Each of the four upright ball screws in a shelf-lifting robot turns in a pair of bearings, and this part ties them to the lift's base plate. Take the plate's top face and the screw's axis as datum.

- Bearings: two 7202, 15 × 35 × 11 mm, stacked. Thrust is up to 4.7 kN downwards, and up to 0.6 kN upwards in a hard stop.
- Plate: 15 mm aluminium with a 44 mm bore and four M6 threads on a 59 mm circle.
- A 24 mm locknut under the lower bearing is tightened from below, through the plate.
- The screw's 20 mm shoulder rests on the upper bearing.
- A beam's face stands 38 mm from the axis on one side. The nut's screws come down to 76 mm above the plate.
- Bearings must be replaceable.
- Dry, dusty air, 0 to 45 °C. 1,200 a year.

Everything that matters here is round and shares one axis, so the housing is turned from C45 bar and blackened. The bearing seat and the circlip groove are cut in one holding, the pilot in a second.

The large thrust points down, so the bearings sit on a solid shoulder: 4,700 N / (π/4 × (35² − 30²)) = 18 MPa. Above them a circlip is enough for the 0.6 kN upwards, and it lets a fitter change them. The 30 mm hole under the shoulder leaves 3 mm around the locknut.

The flange is 72 mm across, which holds the M6 screws on their circle and stays 2 mm off the beam. It is 10 mm thick. Above it the body shrinks to 46 mm, leaving a wall of 5.5 mm round the bearings and room for the screw heads. The 43.96 mm pilot enters the plate by 4 mm.

CAD program (build123d, mm):

```python
"""Bearing housing."""

import math
from build123d import *

BEARING = (15, 35, 11)                                      # 7202
HOUSING_PILOT_D, HOUSING_PCD, BEARING_Z = 44, 59, 2
CLIP_Z = BEARING_Z + 2 * BEARING[2]
HOUSING_OUTSIDE = [(42.9, -4), (HOUSING_PILOT_D - 0.04, -3.5), (HOUSING_PILOT_D - 0.04, 0), (71, 0), (72, 0.5), (72, 9.5), (71, 10), (46, 10), (46, 28.5), (45, 29)]
HOUSING_BORE = [(36, 29), (BEARING[1], 28.5), (BEARING[1], BEARING_Z), (30, BEARING_Z), (30, -4)]
HOUSING_GROOVE = (37, 1.6)                                  # DIN 472, 35 mm bore
CLEAR = {3: 3.4, 4: 4.5, 5: 5.5, 6: 6.6, 8: 9}
CUT = Mode.SUBTRACT


def polar(r, angle, at=(0, 0)):
    return at[0] + r * math.cos(math.radians(angle)), at[1] + r * math.sin(math.radians(angle))


def circle_of(pcd, count, start=45, at=(0, 0)):
    return [polar(pcd / 2, start + k * 360 / count, at) for k in range(count)]


def half_section(*runs):
    """The section of a round piece, from runs of (diameter, height)."""
    with BuildSketch(Plane.XZ) as section:
        Polygon(*[(d / 2, z) for run in runs for d, z in run], align=None)
    return section.sketch


def ring_section(bore, outside, z0, z1):
    return half_section([(bore, z0), (outside, z0), (outside, z1), (bore, z1)])


with BuildPart() as housing:
    revolve(half_section(HOUSING_OUTSIDE, HOUSING_BORE), Axis.Z)
    revolve(ring_section(30, HOUSING_GROOVE[0], CLIP_Z, CLIP_Z + HOUSING_GROOVE[1]), Axis.Z, mode=CUT)
    with Locations(circle_of(HOUSING_PCD, 4)):
        Hole(CLEAR[6] / 2)

result = housing.part
```
